- Brings 12 m³/h of water from a pump on the floor to a spray nozzle high in a gas-washing column.
- Datum: the face of the pump's outlet, which points up; x and y are level, z is up. The outlet is 60.3 × 4.
- Column: axis at x 1,685, y 770; Ø540, with a side hole of Ø60.5 that faces −x at z 3,410.
- Nozzle: its inlet, also 60.3 × 4, faces −x at x 1,625, y 770, z 3,410.
- In the way: a round tank, radius 1,350 about the column's axis, up to z 660.
- A pressure transmitter with a stub of Ø21.3 belongs at z 1,520, facing +y.
- Clean water, in a hall at up to 45 °C.
- 20 a year.

The tank stands between pump and column, so the pipe has to go round it. It rises 210 from the pump, runs 794 level to the side of the tank that faces the column's hole, climbs 3,200, and then runs 1,430 straight into the column. The riser passes the tank with 110 to spare.

All three bends are right angles of radius 120, so one bending tool makes them, and a single pipe of stainless 304 reaches from pump to nozzle without a joint.

The bore of 52.3 carries 12 m³/h at 0.00333 / 0.00215 = 1.55 m/s, which costs the pump little pressure.

The last leg is straight for 1,310. The pipe can therefore be held up beside the column and slid level through its hole, until its end lies 205 inside the wall.

One hole of 21.5 in the riser takes the transmitter's stub.

The model, in FreeCAD:

```python
"""Spray pipe."""

from math import degrees, tan
import FreeCAD as App
import Part
from FreeCAD import Vector

Y = Vector(0, 1, 0)
WELD_GAP = 0.2  # a hole is so much wider than the pipe that is welded into it
DN15 = (21.3, 2, 45)
DN50 = (60.3, 4, 120)
PUMP_PLINTH = (10860, 11210, 1310, 2100, 700)
PUMP_OUTLET_X = -90
SCRUB_X = 12720
SCRUB_Y = 2500
SPRAY_Z = 4370
SPRAY_X = 11230
GAUGE_Z = 2480
SPRAY_PUMP = (120, 190, 290, 200, DN50)
SPRAY_PUMP_AT = (11035, 1820, PUMP_PLINTH[4])
SPRAY_AXIS_Z = SPRAY_PUMP_AT[2] + SPRAY_PUMP[0]
SPRAY_OUTLET = (SPRAY_PUMP_AT[0], SPRAY_PUMP_AT[1] + PUMP_OUTLET_X)
SPRAY_PIPE = [(*SPRAY_OUTLET, SPRAY_AXIS_Z + SPRAY_PUMP[3] / 2 + 40), (*SPRAY_OUTLET, 1170), (SPRAY_X, SCRUB_Y, 1170),
              (SPRAY_X, SCRUB_Y, SPRAY_Z), (SCRUB_X - 60, SCRUB_Y, SPRAY_Z)]


def bore(shape, start, way, length, d):
    return shape.cut(Part.makeCylinder(d / 2, length, start, way))


def pipe(route, size):
    """A bent pipe through the corners of its route; its origin is the route's first point."""
    d, wall, radius = size
    points = [Vector(*p) - Vector(*route[0]) for p in route]
    start = points[0]
    circles = [Part.Wire(Part.makeCircle(r, start, points[1] - start)) for r in (d / 2, d / 2 - wall)]
    ring = Part.makeFace(circles, "Part::FaceMakerBullseye")
    legs = []
    for before, corner, after in zip(points, points[1:], points[2:]):
        way = (corner - before).normalize()
        next_way = (after - corner).normalize()
        angle = way.getAngle(next_way)
        setback = radius * tan(angle / 2)

        # straight leg up to the bend
        bend_start = corner - way * setback
        legs.append(ring.extrude(bend_start - start))
        ring = ring.translated(bend_start - start)

        # bend
        axis = way.cross(next_way).normalize()
        center = bend_start + axis.cross(way) * radius
        legs.append(ring.revolve(center, axis, degrees(angle)))
        ring = ring.rotated(center, axis, degrees(angle))
        start = corner + next_way * setback
    legs.append(ring.extrude(points[-1] - start))
    return legs[0].multiFuse(legs[1:]).removeSplitter()


result = pipe(SPRAY_PIPE, DN50)
result = bore(result, Vector(SPRAY_X, SCRUB_Y, GAUGE_Z) - Vector(*SPRAY_PIPE[0]), Y, DN50[0], DN15[0] + WELD_GAP)
Part.show(result)
```
